A servo moves its pushrod through this horn. Heights are from the hub's underside, z = 0, on the shaft's axis; mm.

Requirements:
- Fits a 25-tooth serrated shaft, 5.9 over the tips and 5.4 at the roots, from z = 0 to z = 3.0, without play.
- Held by a 2.6 x 8 screw into the shaft's end, head 5.6 across; the screw's hole is 8 deep.
- The case has a boss 12.4 across just below z = 0; the horn must turn freely over it.
- Pushrod fittings need 1.5 holes, with at least two levers between 9 and 15.
- One arm can be set within 2° of square to the rod.
- Stall torque 0.54 N m, either way.
- Outdoors, -10 to 60 °C, with vibration.
- 20,000 a year.

The arm's angle decides the layout. Six arms on 25 teeth share no factor, so the horn can be set in steps of 360 / 150 = 2.4°, never more than 1.2° off. Four arms would give steps of 3.6° and could be 1.8° off, nearly the whole allowance.

I mould it in PA6-GF30, with the spline 0.02 tight so that it pushes on without play. Each arm has four holes, at 7.7, 10.9, 14.1 and 17.3. At the outer one, stall pulls 0.54 / 0.0173 = 31 N. The 2.4 thick arm widens toward the hub, and at the innermost hole it sees about 12 MPa.

The arms start at z = 3.4, well over the boss. A 1.3 floor lies between screw head and shaft end, so the screw reaches 6.7 into its 8 mm hole.

The part in FreeCAD (millimetres):

```python
"""Star horn."""

import math
import FreeCAD as App
import Part
from FreeCAD import Vector

LEAD_IN = 0.3
SPLINE_TEETH, SPLINE_D, SPLINE_ROOT_D = 25, 5.9, 5.4  # standard 25-tooth servo spline
SPLINE_GRIP = 0.02  # the horn pushes on without play
Z_SHAFT_END = 44.2
ARMS, ARM_TIP_R, ARM_TAPER, ARM_FILLET = 6, 2.7, 7, 0.8
Z_HORN_TOP, HORN_T = 47.0, 2.4
HOLES, HOLE_FIRST, HOLE_PITCH, HOLE_D = 4, 7.7, 3.2, 1.5
HORN_R = 20.3
HUB_D, Z_HUB = 9.4, 41.2
RING_D, RING_H, RECESS_D = 11.4, 0.4, 6.3
HORN_FLOOR, HORN_CLEARANCE_D = 1.3, 2.8


def tan(degrees):
    return math.tan(math.radians(degrees))


def polar(radius, degrees):
    return radius * math.cos(math.radians(degrees)), radius * math.sin(math.radians(degrees))


HORN_HOLES = [polar(HOLE_FIRST + k * HOLE_PITCH, arm * 360 / ARMS) for arm in range(ARMS) for k in range(HOLES)]


def top_edges(shape):
    return max(shape.Faces, key=lambda f: f.CenterOfMass.z).OuterWire.Edges


def lead_in(diameter, size, x, z, way):
    """The cone that chamfers the mouth of a bore at (x, 0, z); the bore runs from there up (1) or down (-1)."""
    return Part.makeCone(diameter / 2 + size, diameter / 2 - size, 2 * size, Vector(x, 0, z), Vector(0, 0, way))


def spline(play, tooth_at):
    """The 25-tooth serration of the output shaft."""
    pitch = 360 / SPLINE_TEETH
    tip, root = (SPLINE_D + play) / 2, (SPLINE_ROOT_D + play) / 2
    profile = ((root, -0.4), (tip, -0.1), (tip, 0.1), (root, 0.4))
    points = [Vector(*polar(r, tooth_at + (k + share) * pitch), 0) for k in range(SPLINE_TEETH) for r, share in profile]
    return Part.Face(Part.makePolygon(points + points[:1]))


under, top, tip = Z_HORN_TOP - HORN_T - Z_HUB, Z_HORN_TOP - Z_HUB, HORN_R - ARM_TIP_R
x, y = polar(ARM_TIP_R, 90 - ARM_TAPER)
root = y + (tip + x) * tan(ARM_TAPER)
sides = Part.makePolygon([
    Vector(tip + x, y, under),
    Vector(0, root, under),
    Vector(0, -root, under),
    Vector(tip + x, -y, under),
])
end = Part.Arc(Vector(tip + x, -y, under), Vector(HORN_R, 0, under), Vector(tip + x, y, under)).toShape()
arm = Part.Face(Part.Wire(sides.Edges + [end])).extrude(Vector(0, 0, HORN_T))

arms = [arm.rotated(Vector(0, 0, 0), Vector(0, 0, 1), k * 360 / ARMS) for k in range(ARMS)]
horn = arms[0].multiFuse(arms[1:]).removeSplitter()
corners = [
    e for e in horn.Edges
    if e.BoundBox.ZLength > HORN_T / 2 and math.hypot(e.CenterOfMass.x, e.CenterOfMass.y) < tip
]
horn = horn.makeFillet(ARM_FILLET, corners)
horn = horn.makeFillet(0.3, top_edges(horn))

horn = horn.fuse(Part.makeCylinder(RING_D / 2, RING_H, Vector(0, 0, top))).removeSplitter()
horn = horn.makeFillet(0.2, top_edges(horn))

horn = horn.fuse(Part.makeCone(HUB_D / 2, HUB_D / 2 + under * tan(1), under)).removeSplitter()
horn = horn.makeFillet(0.3, [e for e in horn.Edges if e.CenterOfMass.z < 0.01])

horn = horn.cut([Part.makeCylinder(HOLE_D / 2, HORN_T + 2, Vector(x, y, under - 1)) for x, y in HORN_HOLES])
horn = horn.cut(spline(-SPLINE_GRIP, 0).extrude(Vector(0, 0, Z_SHAFT_END - Z_HUB)))
horn = horn.cut(lead_in(SPLINE_ROOT_D, 2 * LEAD_IN, 0, 0, 1))

recess = Z_HORN_TOP + RING_H - Z_SHAFT_END - HORN_FLOOR
horn = horn.cut(Part.makeCylinder(RECESS_D / 2, recess + 1, Vector(0, 0, top + RING_H - recess)))
horn = horn.cut(Part.makeCylinder(HORN_CLEARANCE_D / 2, top + RING_H + 1))

result = horn.removeSplitter()
Part.show(result)
```
